Closing the encoder end of a servo motor, this shield works in coolant spray at up to 105 °C. Behind its joint face (z = 0, sizes in mm), which closes on anaerobic flange sealant, it centres on a 137.96 pilot 4 long and a 3 mm dowel 73 below the axis, anchors eight M6 bolts at (±28, ±70.5) and (±70.5, ±28) that reach 27 deep with 9 kN each, clears end turns of 61.5 radius to z = 20.5, and seats a 52 x 15 bearing at z = 22.6 to 37.6 under 350 N, with a 2.4 high spring behind it. It also carries a sealed 28 square connector on top (10.5 aside, z = 21.5, four M3 on a 32 circle), an M4 earth screw at (-9, 51), a sealed cover at z = 42 (78 bore, four M4 on a 98 circle), encoder and board at z = 47 (five M3 on a 48 circle) and a 4 mm lead grommet at 34.5 radius; 6,000 a year.

So many bosses and seats on one closed shell call for a die casting, in A380. It parts at the joint face, and its inside is drafted 2°. Register and bearing seat are turned in one chucking, so that the bearing is true to the stator.

Each tie bolt first runs through 12 mm of clearance hole, which guides it, and then holds in 15 mm of thread. The shield's thread fills 7/8 of the cylinder round the bolt, so at 9 kN that is 9,000 / (7/8 × π × 6 × 15) = 36 MPa of shear.

The top wall is only about 5 mm thick under the connector, less than its screw holes are deep. Two ribs inside bring the metal to over 8 mm there and keep the holes blind, so no coolant gets in along the screws.

The bearing seat ends at 40 mm, which leaves the spring its 2.4 mm. Behind it a 5 mm high platform centres the cover, and a groove in its rim squeezes a 1.5 mm O-ring to 1.15 mm.

The model, in FreeCAD:

```python
"""Rear shield.

The joint face is z = 0 and Y is up. Z points to the motor's shaft end, so depths behind the joint face are negative here.
"""

import FreeCAD as App
import Part
from FreeCAD import Vector
from math import asin, atan2, cos, degrees, radians, sin, sqrt, tan

HALF = 77.5  # half the frame's width, and the height of the shaft
LEAD = 0.5  # lead-in chamfers
STOCK = 0.6  # left on die castings for machining
GROOVE_W = 2
GROOVE_DEPTH = 1.15
CLEAR = {3: 3.4, 4: 4.5, 5: 5.5, 6: 7}  # ISO 273 clearance holes
PITCH = {3: 0.5, 4: 0.7, 5: 0.8, 6: 1, 8: 1.25, 12: 1.75, 16: 1.5}
TAP_DRILL = {3: 2.5, 4: 3.3, 5: 4.2, 6: 5, 8: 6.8, 12: 10.2, 16: 14.5}
DRILL_POINT = 140
CROWN_FROM = 30
HOUSING_SECTION = (HALF, 76, 52, 4.5, 7)
REAR_MID_SECTION = (76.1, 73.8, 51.3, 5, 7.5)
REAR_END_SECTION = (73, 70, 50.3, 5.5, 9)
REAR_L = 42
ROOM_HALF = 72.5
ROOM_ARM = 44.5
ROOM_ROOT_R = 12
ROOM_FILLET = 2.2
DRAFT = 2
RIB_DRAFT = 3
PILOT_D = 138
REGISTER_L = 4.5
TIE_U = 28
TIE_V = 70.5
TIE_BOSS_D = 13
TIE_CORE_R = (3.3, 2.6)
TIE_GUIDE, TIE_THREAD = 12, 29  # depths in the rear shield
TIES = [(a * u, b * v) for u, v in ((TIE_U, TIE_V), (TIE_V, TIE_U)) for a in (1, -1) for b in (1, -1)]
DOWEL_AT = (0, -73)
DOWEL_D = 3
DOWEL_DEPTH = 6
DOWEL_BOSS_D = 7
WALL = 5
RIB_T = 2.5
REAR_BEARING = (25, 52, 15)
PAD_W, PAD_V, SEAT_V, SEAT_W, REAR_EDGE_R = 77, 77.4, 76.8, 30, 3.5
POWER_U = 10.5
POWER_Z = -21.5
POWER_HOLE_D = 15
REAR_HUB_FROM, REAR_RIB_FROM, REAR_HOLE_D = 21, 29, 38
PLATFORM_D, PLATFORM_L, PLATFORM_PCD, PLATFORM_LAND = 78, 5, 48, 1.2
REAR_SEAT = 40
EARTH_AT, EARTH_Z, EARTH_BOSS_D, EARTH_THREAD = (-9, 51), -28.5, 8, 6.5
SENSOR_HOLE_R, SENSOR_HOLE_D, SENSOR_ANGLE = 34.5, 4, 15
STANDOFF_ANGLES = (90, 210, 330)
COVER_PCD = 98
COVER_THREAD = 8.5
COVER_BOSS_D = 8
BASE_PCD = 32
BASE_THREAD, BASE_RIB_W, BASE_RIB_V = 5.6, 6, 68.5  # blind, in two ribs under the pad
REAR_BORE = [(REAR_BEARING[1] / 2 + 1.5, -REAR_HUB_FROM + 0.5), (REAR_BEARING[1] / 2, -REAR_HUB_FROM - 1), (REAR_BEARING[1] / 2, -REAR_SEAT),
             (REAR_HOLE_D / 2, -REAR_SEAT), (REAR_HOLE_D / 2, -REAR_L - PLATFORM_L - 2)]
REGISTER = [(PILOT_D / 2 + LEAD, 0), (PILOT_D / 2, -LEAD), (PILOT_D / 2, -REGISTER_L)]
SWING_R = 99  # beyond the shield's corners
ORIGIN, X_AXIS, Z_AXIS = Vector(0, 0, 0), Vector(1, 0, 0), Vector(0, 0, 1)


def polar(radius, angle):
    return radius * cos(radians(angle)), radius * sin(radians(angle))


def hole_circle(diameter, count, start=0):
    return [polar(diameter / 2, start + k * 360 / count) for k in range(count)]


COVER_SCREWS = hole_circle(COVER_PCD, 4, 45)
BASE_SCREWS = hole_circle(BASE_PCD, 4, 45)
PLATE_SCREWS = hole_circle(PLATFORM_PCD, 2)
STANDOFFS = [polar(PLATFORM_PCD / 2, a) for a in STANDOFF_ANGLES]


def revolved(points):
    """A closed contour of (radius, z) points, turned about the axis."""
    corners = [Vector(r, 0, z) for r, z in points]
    return Part.Face(Part.makePolygon(corners + corners[:1])).revolve(ORIGIN, Z_AXIS, 360)


def bore(points):
    """All that lies between a contour and the axis."""
    return revolved([(0, points[0][1]), *points, (0, points[-1][1])])


def facing(points):
    """All that lies behind a contour, out to the corners."""
    beyond = points[0][1] - 3
    return revolved([*points, (SWING_R, points[-1][1]), (SWING_R, beyond), (points[0][0], beyond)])


def drill_depth(size, thread):
    return thread + 2 * PITCH[size]


def drill_tip(diameter):
    return diameter / 2 / tan(radians(DRILL_POINT / 2))


def blind_hole(diameter, depth, drill, drilled):
    """A tapped or reamed hole below z = 0, with what its drill leaves beyond it."""
    return revolved([(0, 1), (diameter / 2, 1), (diameter / 2, -depth), (drill / 2, -depth), (drill / 2, -drilled),
                     (0, -drilled - drill_tip(drill))])


def tapped_hole(size, thread):
    return blind_hole(size, thread, TAP_DRILL[size], drill_depth(size, thread))


def dowel_hole():
    return blind_hole(DOWEL_D, DOWEL_DEPTH, DOWEL_D - 0.2, DOWEL_DEPTH + 1)


def contour(arcs, z):
    """A closed wire of arcs (u, v, radius, start angle, end angle), with straight lines between them."""
    curves = []
    for u, v, radius, start, end in arcs:
        ways = [polar(radius, a) for a in (start, (start + end) / 2, end)]
        curves.append([Vector(u + x, v + y, z) for x, y in ways])
    edges = []
    for before, points in zip(curves[-1:] + curves[:-1], curves):
        if before[2].distanceToPoint(points[0]) > 1e-5:
            edges.append(Part.LineSegment(before[2], points[0]).toShape())
        edges.append(Part.Arc(*points).toShape())
    return Part.Wire(edges)


def turned(arcs, turn):
    c, s = cos(radians(turn)), sin(radians(turn))
    return [(u * c - v * s, u * s + v * c, radius, start + turn, end + turn) for u, v, radius, start, end in arcs]


def cross_section(half, corner, arm, tip_r, root_r, z):
    """The frame's outline: a crowned square with a channel in each corner.

    The sides are flat in the middle and fall away to the corners.
    """
    fall = half - corner
    crown_r = ((corner - CROWN_FROM) ** 2 + fall ** 2) / (2 * fall)
    crown_v = half - crown_r
    tip_u = arm - tip_r
    rise = sqrt((crown_r - tip_r) ** 2 - (tip_u - CROWN_FROM) ** 2)
    tip_v = crown_v + rise
    angle = degrees(atan2(rise, tip_u - CROWN_FROM))
    side = [(tip_u, tip_v, tip_r, 0, angle),
            (CROWN_FROM, crown_v, crown_r, angle, 90),
            (-CROWN_FROM, crown_v, crown_r, 90, 180 - angle),
            (-tip_u, tip_v, tip_r, 180 - angle, 180),
            (-arm - root_r, arm + root_r, root_r, 0, -90)]
    return contour([arc for turn in (0, 90, 180, 270) for arc in turned(side, turn)], z)


def room_section(arm, inset, z):
    """The hollow of a casting: it follows the outside, round the bosses of tie bolts and dowel."""
    tip_r, root_r = ROOM_FILLET - inset, ROOM_ROOT_R + inset
    tip_u, tip_v = arm - inset - tip_r, ROOM_HALF - inset - tip_r
    root = arm - inset + root_r

    def boss(u, v, diameter):
        radius = diameter / 2 + inset
        angle = degrees(asin((v - tip_v) / (radius + tip_r)))
        reach = (radius + tip_r) * cos(radians(angle))
        return [(u + reach, tip_v, tip_r, 90, 180 - angle),
                (u, v, radius, -angle, angle - 180),
                (u - reach, tip_v, tip_r, angle, 90)]

    arcs = []
    for turn in (0, 90, 180, 270):
        dowel_boss = boss(0, -DOWEL_AT[1], DOWEL_BOSS_D) if turn == 180 else []
        side = [(tip_u, tip_v, tip_r, 0, 90),
                *boss(TIE_U, TIE_V, TIE_BOSS_D), *dowel_boss, *boss(-TIE_U, TIE_V, TIE_BOSS_D),
                (-tip_u, tip_v, tip_r, 90, 180),
                (-root, root, root_r, 0, -90)]
        arcs += turned(side, turn)
    return contour(arcs, z)


def cast_room(arm, top, floor, draft):
    inset = (top - floor) * tan(radians(draft))
    room = Part.makeLoft([room_section(arm, 0, top), room_section(arm, inset, floor)], True, True)
    return room.makeFillet(0.6, min(room.Faces, key=lambda f: f.CenterOfMass.z).Edges)


def tapered_block(u, v, length, width, z, amount, taper):
    """A block on a rectangle with its low corner at u, v; its sides lean inward."""
    sections = []
    for inset, level in ((0, z), (abs(amount) * tan(radians(taper)), z + amount)):
        u1, u2, v1, v2 = u + inset, u + length - inset, v + inset, v + width - inset
        sections.append(Part.makePolygon([Vector(x, y, level) for x, y in ((u1, v1), (u2, v1), (u2, v2), (u1, v2), (u1, v1))]))
    return Part.makeLoft(sections, True, True)


def base_rib(u, top, bottom):
    """A rib with rounded corners that widens toward the floor."""
    sections = []
    for radius, z in ((1, top), (1 + (top - bottom) * tan(radians(1.5)), bottom)):
        u1, u2 = u - BASE_RIB_W / 2 + 1, u + BASE_RIB_W / 2 - 1
        v1, v2 = BASE_RIB_V + 1, BASE_RIB_V + BASE_RIB_W - 1
        sections.append(contour([(u2, v2, radius, 0, 90), (u1, v2, radius, 90, 180),
                                 (u1, v1, radius, 180, 270), (u2, v1, radius, 270, 360)], z))
    return Part.makeLoft(sections, True, True)


def rear_shield_casting():
    floor, end, bore_r = WALL - REAR_L, -REAR_L - PLATFORM_L - STOCK, REAR_BEARING[1] / 2
    tie_core = bore([(TIE_CORE_R[0], STOCK), (TIE_CORE_R[0] - 0.5, STOCK - TIE_GUIDE), (TAP_DRILL[6] / 2 - 0.05, -TIE_GUIDE), (TAP_DRILL[6] / 2 - 0.5, floor + 1)])
    casting = Part.makeLoft([cross_section(*HOUSING_SECTION, STOCK), cross_section(*REAR_MID_SECTION, -REAR_L / 2),
                             cross_section(*REAR_END_SECTION, -REAR_L - STOCK)], True, False)
    casting = casting.makeFillet(REAR_EDGE_R, min(casting.Faces, key=lambda f: f.CenterOfMass.z).Edges)
    # Level pad for the connector and the warning label
    casting = casting.fuse(tapered_block(-PAD_W / 2, PAD_V - 2 * WALL, PAD_W, 2 * WALL, -1, -(REAR_L + STOCK - 1), 0.6))
    # Room for the end turns and leads
    casting = casting.cut(cast_room(ROOM_ARM, STOCK, floor, DRAFT))
    # Ribs that close the connector's screw holes
    for _, u in BASE_SCREWS[::2]:
        casting = casting.fuse(base_rib(POWER_U + u, -REGISTER_L - 1.5, floor - 0.5))
    # Bearing hub and encoder platform
    casting = casting.fuse(bore([(bore_r + WALL - 1, -REAR_HUB_FROM), (bore_r + WALL - 0.3, floor),
                                 (PLATFORM_D / 2 + STOCK + 0.2, -REAR_L), (PLATFORM_D / 2 + STOCK, end)]))
    relief = revolved([(PLATFORM_D / 2 - 2, floor), (bore_r + WALL - 0.3, floor), (bore_r + WALL, -REAR_L), (PLATFORM_D / 2 - 3.5, -REAR_L)])
    relief = relief.makeFillet(1.5, [e for e in relief.Edges if e.BoundBox.ZMax < -REAR_L + 0.1])
    casting = casting.cut(relief)
    rib = tapered_block(bore_r + 1, -(RIB_T + 1.5) / 2, COVER_PCD / 2 - bore_r - 1, RIB_T + 1.5, -REAR_L, REAR_L - REAR_RIB_FROM - 1, RIB_DRAFT)
    for angle in (45, 135, 225, 315):
        casting = casting.fuse(rib.rotated(ORIGIN, Z_AXIS, angle))
    for u, v in COVER_SCREWS:
        casting = casting.fuse(Part.makeCone(COVER_BOSS_D / 2 + 0.5, COVER_BOSS_D / 2, -REAR_RIB_FROM - floor, Vector(u, v, floor)))
    casting = casting.fuse(Part.makeCone(EARTH_BOSS_D / 2 + 0.5, EARTH_BOSS_D / 2, EARTH_Z - floor, Vector(*EARTH_AT, floor)))
    casting = casting.cut([tie_core.translated(Vector(u, v, 0)) for u, v in TIES])
    return casting.removeSplitter()


PLATFORM_R = (PLATFORM_D - 0.1) / 2
PLATFORM = [(REAR_HOLE_D / 2 - 2, -REAR_L - PLATFORM_L), (PLATFORM_R - LEAD, -REAR_L - PLATFORM_L),
            (PLATFORM_R, -REAR_L - PLATFORM_L + LEAD), (PLATFORM_R, -REAR_L)]

dowel, tie_thread, cover_thread = dowel_hole(), tapped_hole(6, TIE_THREAD), tapped_hole(4, COVER_THREAD)
earth_thread, base_thread = tapped_hole(4, EARTH_THREAD), tapped_hole(3, BASE_THREAD)
tie_guide = Part.makeCylinder(CLEAR[6] / 2, TIE_GUIDE + 1, Vector(0, 0, -TIE_GUIDE))
groove = -REAR_L - PLATFORM_LAND

shield = rear_shield_casting()
shield = shield.cut(Part.makeBox(2 * SWING_R, 2 * SWING_R, 5, Vector(-SWING_R, -SWING_R, 0)))
shield = shield.cut(bore(REGISTER))
shield = shield.cut(bore(REAR_BORE))
shield = shield.cut(facing(PLATFORM))
shield = shield.cut(revolved([(PLATFORM_D / 2 - GROOVE_DEPTH, groove), (PLATFORM_D / 2, groove),
                              (PLATFORM_D / 2, groove - GROOVE_W), (PLATFORM_D / 2 - GROOVE_DEPTH, groove - GROOVE_W)]))
shield = shield.cut([tie_guide.translated(Vector(u, v, 0)) for u, v in TIES])
shield = shield.cut([tie_thread.translated(Vector(u, v, 0)) for u, v in TIES])
shield = shield.cut(dowel.translated(Vector(*DOWEL_AT, 0)))
shield = shield.cut(earth_thread.translated(Vector(*EARTH_AT, EARTH_Z)))
cover_thread = cover_thread.rotated(ORIGIN, X_AXIS, 180)
shield = shield.cut([cover_thread.translated(Vector(u, v, -REAR_L)) for u, v in COVER_SCREWS])
through = REAR_L + PLATFORM_L + 1
shield = shield.cut([Part.makeCylinder(3 / 2, through, Vector(u, v, -through)) for u, v in STANDOFFS + PLATE_SCREWS])
shield = shield.cut(Part.makeCylinder(SENSOR_HOLE_D / 2, through, Vector(*polar(SENSOR_HOLE_R, SENSOR_ANGLE), -through)))
# Seat of the power connector
shield = shield.cut(Part.makeBox(SEAT_W, 2, 2 * REAR_L, Vector(POWER_U - SEAT_W / 2, SEAT_V, POWER_Z - REAR_L)))
shield = shield.cut(Part.makeCylinder(POWER_HOLE_D / 2, 2 * WALL + 1, Vector(POWER_U, SEAT_V + 1, POWER_Z), Vector(0, -1, 0)))
base_thread = base_thread.rotated(ORIGIN, X_AXIS, -90)
shield = shield.cut([base_thread.translated(Vector(POWER_U + u, SEAT_V, POWER_Z + w)) for w, u in BASE_SCREWS])

result = shield
Part.show(result)
```
